In a servo's gear train, this compound gear takes the drive from one shaft to the output wheel, reducing 2.2:1 on the way in and 2.3:1 on the way out. It spins freely at up to 136 rpm on a fixed 0.9 mm steel pin.

Take heights from the case's underside. The driver lies 3.49 mm to one side: 10 teeth, module 0.21, 20 degrees, shift +0.6, z = 10.45 to 14.5, pushing with 25 N. The output wheel lies 4.29 mm to the other: 23 teeth, module 0.25, shift +0.25, z = 6.6 to 10.45, resisting with 41 N. The floor under the gear is at z = 6.2. The pin's upper support is a boss 2.1 mm across that comes down to z = 12, and the ceiling round it is at 13.7. Reinforced plastic will not fill long walls averaging much under 0.8 mm. The train needs 100,000 a year, with little backlash.

The ratios give a 22-tooth wheel over a 10-tooth pinion. One moulding in 30% glass-filled nylon makes both, with the bore on a core pin.

The pinion is 4.45 mm long, so its wall decides whether it fills. Ten teeth leave 0.62 mm between the 0.915 mm bore and the roots, and 1.15 mm at the tips. Eight teeth with the same shift would leave 0.37 mm at the roots.

The wheel is 2.8 mm wide for its 25 N. Its top is recessed 1.62 mm round the boss, so the pin is held close to the load and the rim keeps its full width.

Play on the pin is only 0.015 mm, and the teeth are thinned by 0.02 mm on the wheel and 0.005 mm on the pinion. The pinion's free end is bevelled to slide into mesh. A shallow groove in the wheel's top sinks the gate marks.

CAD program (build123d, mm):

```python
"""Fourth gear. Its origin is the pinion's free end, on the axis, 6.25 mm above the case's underside."""

import math
from typing import NamedTuple
from build123d import *

ROOM = 0.15  # round the boss, at the recess's mouth
LEAD_IN = 0.3
OUTPUT = (-6.9, 0)


class Stage(NamedTuple):
    """A pair of involute spur gears. The pinion is shifted out against undercut, the wheel for a stronger root."""

    module: float
    pinion: int
    wheel: int
    pinion_shift: float
    wheel_shift: float
    wheel_z: tuple  # underside and top of the wheel
    pinion_z: float  # the pinion's free end
    root_relief: float = 0  # the pinion's roots are this much deeper

    @property
    def ratio(self):
        return self.wheel / self.pinion

    @property
    def centres(self):
        teeth, shift = self.pinion + self.wheel, self.pinion_shift + self.wheel_shift
        wanted = involute(PRESSURE) + 2 * shift * math.tan(PRESSURE) / teeth
        working = PRESSURE
        for _ in range(8):
            working -= (involute(working) - wanted) / math.tan(working) ** 2
        return self.module * teeth / 2 * math.cos(PRESSURE) / math.cos(working)

    @property
    def pinion_radii(self):
        middle = self.pinion / 2 + self.pinion_shift
        return self.module * (middle - PINION_DEDENDUM) - self.root_relief, self.module * (middle + PINION_ADDENDUM)

    @property
    def wheel_radii(self):
        root, tip = self.pinion_radii
        reach = self.centres - TIP_CLEARANCE * self.module
        return reach - tip, reach - root - self.root_relief


def involute(angle):
    return math.tan(angle) - angle


PRESSURE = math.radians(20)
PINION_ADDENDUM, PINION_DEDENDUM, TIP_CLEARANCE, ROOT_BLEND = 0.93, 1.2, 0.15, 0.45  # in modules
PINION_LASH, WHEEL_LASH = 0.005, 0.02  # off the teeth's thickness, so that a mesh runs free where its pins stand close
ROOT_RELIEF = 0.01  # in the driver's roots, to clear the corners of this wheel's tips
STAGE_4 = Stage(0.21, 10, 22, 0.6, 0.1, (10.7, 13.5), 10.45, ROOT_RELIEF)
STAGE_5 = Stage(0.25, 10, 23, 0.5, 0.25, (6.6, 10.45), 6.25)
FOURTH = (OUTPUT[0] + STAGE_5.centres, 0)
END_FLOAT, HEAD_FLOAT = 0.05, 0.12  # under and over each gear; wheels that overlap stay apart with all of it taken up
GATE_RADIUS = 1.5
GATE_GROOVE = (0.7, 0.2)  # wide and deep; it sinks the pips that the gates leave
BORE_PLAY = 0.015


class Pin(NamedTuple):
    """A hardened, pointed gear pin, pressed to the bottom of a blind seat below and steadied in a seat above."""

    at: tuple
    d: float
    length: float
    foot: float
    boss_d: float

    @property
    def roof(self):
        return self.foot + self.length + END_FLOAT

    @property
    def lead_in(self):
        return LEAD_IN * self.d


FOURTH_PIN = Pin(FOURTH, 0.9, 10, 3.95, 2.1)
FOURTH_SEAT_Z = 12  # the boss that steadies the pin reaches down into the wheel, to this height in the case


def pull(z_from, z_to, taper=0, mode=Mode.ADD, outline=None):
    """Extrudes the outline, or else the sketch just drawn, between two heights, narrowing from the first by the taper."""
    solids = extrude(outline, amount=abs(z_to - z_from), dir=(0, 0, 1), mode=Mode.PRIVATE).solids()
    if taper:
        solids = [solid.draft(solid.faces().filter_by(Plane.XY, reverse=True), Plane.XY, taper) for solid in solids]
    add([Pos(0, 0, z_from) * (solid if z_to > z_from else solid.mirror(Plane.XY)) for solid in solids], mode=mode)


def round_feature(at, d_from, d_to, z_from, z_to, mode):
    """A cylinder or cone along z."""
    (low, d_low), (high, d_high) = sorted([(z_from, d_from), (z_to, d_to)])
    with Locations((*at, (low + high) / 2)):
        if d_low == d_high:
            Cylinder(d_low / 2, high - low, mode=mode)
        else:
            Cone(d_low / 2, d_high / 2, high - low, mode=mode)


def boss(at, d, z_root, z_end, taper=1):
    round_feature(at, d, d - 2 * abs(z_end - z_root) * math.tan(math.radians(taper)), z_root, z_end, Mode.ADD)


def seat(at, d, z_mouth, z_end, lead_in=LEAD_IN):
    """A hole, chamfered at its mouth."""
    round_feature(at, d, d, z_mouth, z_end, Mode.SUBTRACT)
    if lead_in:
        round_feature(at, d + 2 * lead_in, d, z_mouth, z_mouth + math.copysign(lead_in, z_end - z_mouth), Mode.SUBTRACT)


def edges_at(part, z):
    return [edge for edge in part.edges() if abs(edge.bounding_box().min.Z - z) + edge.bounding_box().size.Z < 1e-4]


def tooth_outline(module, teeth, shift, radii, lash):
    """Involute teeth with fully rounded roots; one tooth points along +x."""
    root, tip = radii
    base = module * teeth / 2 * math.cos(PRESSURE)
    foot = max(base, root + ROOT_BLEND * module)
    thick = (math.pi / 2 + 2 * shift * math.tan(PRESSURE) - lash / module) / teeth + involute(PRESSURE)
    flank = [(r, thick - involute(math.acos(base / r))) for r in (foot + (tip - foot) * part for part in (0, 0.12, 0.35, 0.65, 1))]
    pitch = 2 * math.pi / teeth

    def point(radius, angle):
        return radius * math.cos(angle), radius * math.sin(angle)

    with BuildSketch() as outline:
        with BuildLine():
            for middle in (k * pitch for k in range(teeth)):
                rising, falling = ([point(r, middle + side * half) for r, half in flank] for side in (-1, 1))
                Spline(*rising)
                Line(rising[-1], falling[-1])
                Spline(*falling)
                ThreePointArc(falling[0], point(root, middle + pitch / 2), point(foot, middle + pitch - flank[0][1]))
        make_face()
    return outline.sketch


def wheel_outline(stage):
    return tooth_outline(stage.module, stage.wheel, stage.wheel_shift, stage.wheel_radii, WHEEL_LASH)


def pinion_outline(stage):
    return tooth_outline(stage.module, stage.pinion, stage.pinion_shift, stage.pinion_radii, PINION_LASH)


def bevel_end(radius, z, size):
    """Chamfers all teeth at one end: the lower end if size is positive."""
    with BuildSketch(Plane.XZ, mode=Mode.PRIVATE) as corner:
        Polygon((radius - abs(size), z), (radius + abs(size), z), (radius + abs(size), z + 2 * size), align=None)
    revolve(corner.sketch, Axis.Z, mode=Mode.SUBTRACT)


driven = STAGE_4
driving = STAGE_5
pin = FOURTH_PIN
recess_z = FOURTH_SEAT_Z - HEAD_FLOAT
hub = None
groove = GATE_GROOVE

underside, top = sorted(abs(z - driving.pinion_z) for z in driven.wheel_z)
bore_top = recess_z - driving.pinion_z if recess_z else top
with BuildPart() as gear:
    extrude(pinion_outline(driving), amount=underside)
    bevel_end(driving.pinion_radii[1], 0, driving.module)
    with BuildSketch(Plane.XY.offset(underside)):
        add(wheel_outline(driven))
    extrude(amount=top - underside)
    if hub:
        boss((0, 0), hub[0], underside, underside - hub[1])
    if recess_z:
        round_feature((0, 0), pin.boss_d + 2 * ROOM, pin.boss_d + ROOM, top, bore_top, Mode.SUBTRACT)
    if groove:
        with BuildSketch():
            Circle(GATE_RADIUS + groove[0] / 2)
            Circle(GATE_RADIUS - groove[0] / 2, mode=Mode.SUBTRACT)
        pull(top, top - groove[1], mode=Mode.SUBTRACT)
        fillet([edge for edge in edges_at(gear, top - groove[1]) if edge.radius > GATE_RADIUS or not recess_z], groove[1] / 2)
    for mouth in (0, bore_top):
        seat((0, 0), pin.d + BORE_PLAY, mouth, bore_top / 2, pin.lead_in / 2)

result = gear.part
```
